Inside a hand brake's handle, something has to link the thumb button to the pawl. Datum: the hole in the pawl's tail with the button out, x toward the button.

- Pawl: 4 mm thick, 4.8 mm hole, on the handle's middle plane and 2 mm below the tube's axis. On release the hole moves 8 mm forward and drops 1.6 mm.
- Tube: starts at x = 8, bore 18 mm.
- Button guide: a 5.5 mm hole on the tube's axis, at x = 217.
- Button: an M4 tapped hole on the axis, opening at x = 253. It must need no setting on the line.

A spring pulls the link with 17 to 24 N. A thumb may push 100 N while the pawl is still loaded. Keep it light, as the pawl must snap in fast. It is fitted from the front of the tube, with the pawl already on it. Damp inside; 50,000 a year.

Pushing is the hard case. A 4 mm steel wire 258 mm long buckles at about 390 N, well over a thumb's 100 N, and weighs 27 g. It also takes an M4 thread on its own diameter, so C10C wire needs no turning. Bare, it would rust in the damp tube, so it is zinc-plated.

The front end is cranked into a 12 mm leg that passes through the pawl. A 1.2 mm cross hole, 3 mm from the leg's end, takes a split pin behind a washer.

With a bend radius of 4 mm, the wire has to run 5.2 mm beside the pawl's middle plane for the leg to be straight through most of the hole. A 15° jog, starting 25 mm from the leg and so inside the tube, brings it onto the axis. The offset of 5.6 mm costs 89 MPa at 100 N.

The thread is only 5 mm long. The button is screwed on until the thread ends, which sets its place without any adjusting.

The model, in CadQuery:

```python
"""Release rod, from the corner of its crank: on the axis of the pawl's hole, 5.2 mm beside the pawl's middle plane.

The tube and the pawl's pin are placed from the lever's pivot, and the hole from the pawl's pin."""

from math import hypot, radians, tan
import cadquery as cq

TUBE_LENGTH = 226
TUBE_START = 45
TUBE_HEIGHT = 87.5
PAWL_X = 38
PAWL_Y = 59.5
HOOK_X = -1
HOOK_Y = 26
STROKE = 8  # 4.5 lifts the pawl's nose to the tips of the ratchet's teeth, 0.7 takes up the play, and the rest covers the scatter of the rod and the handle's welds
ROD_D, ROD_BEND_R, ROD_LEG, ROD_ASIDE = 4, 4, 12, 5.2
ROD_JOG_START, ROD_JOG_ANGLE, ROD_CHAMFER = 25, 15, 0.4
ROD_THREAD_LENGTH = 5
SPLIT_PIN = 1.2
SPLIT_PIN_END = 3
SEAT_WALL = 1.2
BUTTON_GUIDED = 10
CUP_DEPTH = 28
TUBE_END = TUBE_START + TUBE_LENGTH
SEAT_DEPTH = BUTTON_GUIDED + STROKE  # the button's rim meets the floor of its guide at the end of the stroke
FLOOR_X = TUBE_END + SEAT_WALL - SEAT_DEPTH
BUTTON_X = FLOOR_X + STROKE
ROD_X, ROD_Y = PAWL_X + HOOK_X, PAWL_Y + HOOK_Y
ROD_LENGTH = BUTTON_X + CUP_DEPTH + ROD_THREAD_LENGTH - ROD_X


def rod_path():
    """From the end of the leg, round the crank, and through a jog onto the tube's axis."""
    up, aside = TUBE_HEIGHT - ROD_Y, -ROD_ASIDE
    jog_end = ROD_JOG_START + hypot(up, aside) / tan(radians(ROD_JOG_ANGLE))
    return [(0, 0, -ROD_LEG), (0, 0, 0), (ROD_JOG_START, 0, 0), (jog_end, up, aside), (ROD_LENGTH, up, aside)]


path = cq.Wire.makePolygon([cq.Vector(*p) for p in rod_path()]).fillet(ROD_BEND_R)
rod = (
    cq.Workplane("XY", origin=(0, 0, -ROD_LEG))
    .circle(ROD_D / 2)
    .sweep(path)
    .faces(">X")
    .edges()
    .chamfer(ROD_CHAMFER)
)
split_pin_hole = (
    cq.Workplane("XZ", origin=(0, 0, SPLIT_PIN_END - ROD_LEG))
    .circle(SPLIT_PIN / 2)
    .extrude(ROD_D, both=True)
)

result = rod.cut(split_pin_hole)
```
